Behind the chest screen of a reception robot, one part has to hold the display in place and carry the main computer.

Positions are from the screen's centre (x across, v up), in mm:
- The display is 100 × 165. Two foam pads, each 90 × 12 and 6 thick, sit at v ±58 between it and this part, and are to be squeezed to 4.
- Four plastic bosses at x ±57, v ±50 end 4 behind the display's back. They take 2.9 mm tapping screws.
- Computer board 96 × 72 with M3 holes at x ±43, v ±31, its near face 12 behind the display's back. It weighs about 70 g with its heat sink.
- The display's flat lead comes straight back near x 6, v 39, and has to reach the computer.
- Guests press the screen with up to 8 N.
- Dry, indoors. 3,000 a year, and no press tool is allowed.

The part is a plate with foam pads on one side and a board on the other, so 1 mm steel DC01 does it, laser-cut, bent twice and zinc-plated. No press tool is needed.

It is 124 mm wide, enough to take the screws at ±57, and 150 mm high, so the pads at ±58 lie fully on metal. The flat sheet rests on the bosses, and their 4 mm sets the squeeze of the foam.

A finger's push on the screen arrives through the pads, outside the screws. The upper and lower edges are therefore bent back into lips 7 mm high and 100 mm long, which stiffen the sheet next to the pads.

A window of 66 × 84 mm lets the display's lead through. It leaves 29 mm of sheet at each side for the screws and for the four 4.2 mm holes, into which the computer's 8 mm threaded spacers are pressed.

CAD program (CadQuery, mm):

```python
"""Display bracket."""

import math
import cadquery as cq

CLEAR_D = 3.4
STANDOFF_D = 4.2
BRACKET_W = 124
BRACKET_H = 150
BRACKET_LIP = 7
BRACKET_SCREWS = [(x, v) for x in (-57, 57) for v in (-50, 50)]
BRACKET_WINDOW = (66, 84)
MAIN_SCREWS = [(x, v) for x in (-43, 43) for v in (-31, 31)]
SHEET_T = 1


def flange(start, length, thick, height):
    """A flange bent up from the +y edge of a plate that lies on z = 0, running along +x from start."""
    s = math.sqrt(0.5)
    return (
        cq.Workplane("YZ", origin=(*start, 0))
        .moveTo(0, 0)
        .threePointArc((2 * thick * s, 2 * thick * (1 - s)), (2 * thick, 2 * thick))
        .lineTo(2 * thick, height)
        .lineTo(thick, height)
        .lineTo(thick, 2 * thick)
        .threePointArc((thick * s, thick * (2 - s)), (0, thick))
        .close()
        .extrude(length)
    )


def bracket_web():
    x, y = BRACKET_W / 2, BRACKET_H / 2 - 16
    edge = BRACKET_H / 2 - 2 * SHEET_T
    window = cq.Workplane("XY").rect(*BRACKET_WINDOW).extrude(SHEET_T).edges("|Z").fillet(5)
    return (
        cq.Workplane("XY")
        .polyline([(-50, -edge), (50, -edge), (x, -y), (x, y), (50, edge), (-50, edge), (-x, y), (-x, -y)])
        .close()
        .extrude(SHEET_T)
        .cut(window)
        .faces(">Z")
        .workplane(origin=(0, 0, 0))
        .pushPoints(BRACKET_SCREWS)
        .hole(CLEAR_D)
        .pushPoints(MAIN_SCREWS)
        .hole(STANDOFF_D)
    )


lip = flange((-50, BRACKET_H / 2 - 2 * SHEET_T), 100, SHEET_T, BRACKET_LIP)
bracket = bracket_web().union(lip).union(lip.mirror("XZ"))

result = bracket
```
